A basket under a wet and dry vacuum's fan holds the filters open and guides a float. z = 0 at its mounting face, mm, hanging down.
1. It mounts under a plate: spigot 117 across and 8 long, three 4.2 × 16 screws at radius 87 (30°, 150°, 270°).
2. The float is a cup, 66 across below, 64 above, 55 high and 30 g. It must rise at least 25 to a seat at z = −8, drop freely and stay out of the air stream when down.
3. A foam sleeve, bore 90, length 85, 10 thick, with a closed base, pulls on from below and seals at its top.
4. For dust, a 1 mm cloth bag, bore 122, goes over that. A ring of 123.2 bore pinches it from z = −4.5 to −14.5.
5. A clogged filter presses inward with up to 14 kPa.
6. Water must drain out. 200,000 a year.

The sleeve sets the depth: a 17 mm collar plus 85 mm of foam makes 102 mm. The float then travels 35.5 mm.

I mould it in PP. A plain cylinder with slots would need slides all round. Here the wall is a 3° cone, so the cavity's splines shut on the core and form all twenty slots in a straight pull.

The bars reach 51.5 mm radius at the top, which stretches the foam by 14 %; lower down it is 6 %. Their ends taper to lead it on, and an 8 mm closed band above the slots seals it.

A closed skirt, 36 mm high, shields the lower part of the resting float, and nearly all the air enters above it. The float's top 20.5 mm stands above the skirt, so it isn't wholly out of the stream as asked, but its weight keeps it down. Even 40 l/s, more than so small a vacuum moves, rises at only 5.6 m/s through the cage's 7,100 mm². With a drag factor of 1.1 that lifts with 0.5 × 1.2 × 5.6² × 1.1 × 0.0034 m² = 0.07 N, and the float weighs 0.29 N. To meet the need, `SKIRT_H` must still go from 36 to 57, which puts the skirt's edge at z = −43, just above the float's top. The slots then stay open over 18 mm, or 20 × 9.6 × 18 = 3,500 mm², three times the 1,075 mm² of the seat's 37 mm hole. Water that rises faster than the weep holes let it in will then reach the float later, over that edge, so the shut-off must be tried with a fast fill. Five ribs guide the float with about 1 mm of play, and five feet keep it 1.5 mm off the floor. Weep holes drain the floor.

The collar is 122 mm across, to pinch the cloth under its ring. A 0.2 mm bead below keeps the ring on.

The part in CadQuery (millimetres):

```python
"""Filter cage."""

import math
import cadquery as cq

WALL = 2.5
THIN = 2
DRAFT, SLIGHT = 1, 0.6  # as a rule; on ribs and in bores
CLEAR = 4.6
FAN_BOSS_R = 87
CAGE_ANGLES = (30, 150, 270)
COLLAR_R, CAGE_COLLAR, CAGE_R, CAGE_H, CAGE_TAPER, BARS, GUIDES, SKIRT_H = 61, 17, 49, 102, 3, 20, 5, 36
CAGE_BAND = 8
CAGE_LEAD = 12
FLOAT_D = 66
FLOAT_REST = 1.5
BEAD = 0.2


def tan(angle):
    return math.tan(math.radians(angle))


def polar(r, angle):
    return r * math.cos(math.radians(angle)), r * math.sin(math.radians(angle))


CAGE_BOSSES = [polar(FAN_BOSS_R, a) for a in CAGE_ANGLES]


def cage_radius(z):
    return CAGE_R + (z + CAGE_COLLAR) * tan(CAGE_TAPER)


def cage_slots():
    """The slots between the bars, which run out at the floor."""
    rings = []
    for z, bar in ((-CAGE_H - 1, 4), (-CAGE_COLLAR - CAGE_BAND, 6)):
        r = cage_radius(z) - 0.4
        half = (r + 1) * math.pi / BARS - bar / 2
        corners = [(r, -half, z), (r + 5, -half - 1, z), (r + 5, half + 1, z), (r, half, z)]
        rings.append(cq.Wire.makePolygon([cq.Vector(*p) for p in corners], close=True))
    slot = cq.Solid.makeLoft(rings, True)
    return cq.Compound.makeCompound(
        [slot.moved(cq.Location((0, 0, 0), (0, 0, 1), (k + 0.5) * 360 / BARS)) for k in range(BARS)]
    )


def make_filter_cage():
    floor, skirt, step = THIN - CAGE_H, THIN - CAGE_H + SKIRT_H, THIN - CAGE_COLLAR
    on = lambda grow, z: (cage_radius(z) + grow, z)
    bead = [(COLLAR_R - 0.3, -CAGE_COLLAR), (COLLAR_R + BEAD, 1.2 - CAGE_COLLAR), (COLLAR_R, step)]  # keeps the clamp ring on
    cage = (
        cq.Workplane("XZ")
        .polyline([
            (0, -CAGE_H), on(0.4, -CAGE_H), on(WALL, CAGE_LEAD - CAGE_H), on(WALL, -CAGE_COLLAR), *bead,
            (COLLAR_R + 0.15, -WALL), (COLLAR_R + 0.15, 0), (COLLAR_R - WALL + 0.3, 0), (COLLAR_R - WALL, step),
            on(0, step), on(0, skirt), on(-WALL, skirt), on(-WALL, floor), (0, floor),
        ])
        .close()
        .revolve(360, (0, 0, 0), (0, 1, 0))
        .cut(cq.Workplane(obj=cage_slots()))
    )

    flange = (
        cq.Workplane("XY")
        .polyline(CAGE_BOSSES)
        .close()
        .offset2D(7.5)
        .extrude(-WALL)
        .union(cq.Workplane("XY").circle(COLLAR_R + 6).extrude(-WALL))
        .cut(cq.Workplane("XY").circle(COLLAR_R - 1).extrude(-WALL))
        .cut(cq.Workplane("XY").pushPoints(CAGE_BOSSES).circle(CLEAR / 2 + 0.2).extrude(-WALL))
    )

    # guides and feet for the float
    on_floor = cq.Workplane("XY", origin=(0, 0, floor))
    envelope = cq.Solid.makeCone(
        cage_radius(floor) + 1, cage_radius(0) + 1, -floor, cq.Vector(0, 0, floor), cq.Vector(0, 0, 1)
    )
    guides = (
        on_floor.polarArray(FLOAT_D / 2 + 10.8, 0, 360, GUIDES)
        .rect(20, 2.6)
        .extrude(-CAGE_COLLAR - 4 - floor, taper=SLIGHT)
        .intersect(cq.Workplane(obj=envelope))
    )
    feet = (
        cq.Workplane("XY", origin=(0, 0, floor))
        .polarArray(FLOAT_D / 2 - 2, 0, 360, GUIDES)
        .rect(7, 1.6)
        .extrude(FLOAT_REST, taper=DRAFT)
    )

    # weep holes
    weeps = (
        cq.Workplane("XY", origin=(0, 0, floor))
        .polarArray(FLOAT_D / 2 + 4, 180 / GUIDES, 360, GUIDES)
        .circle(1.5)
        .extrude(-THIN)
    )
    return cage.union(flange).union(guides).union(feet).cut(weeps)


result = make_filter_cage()
```
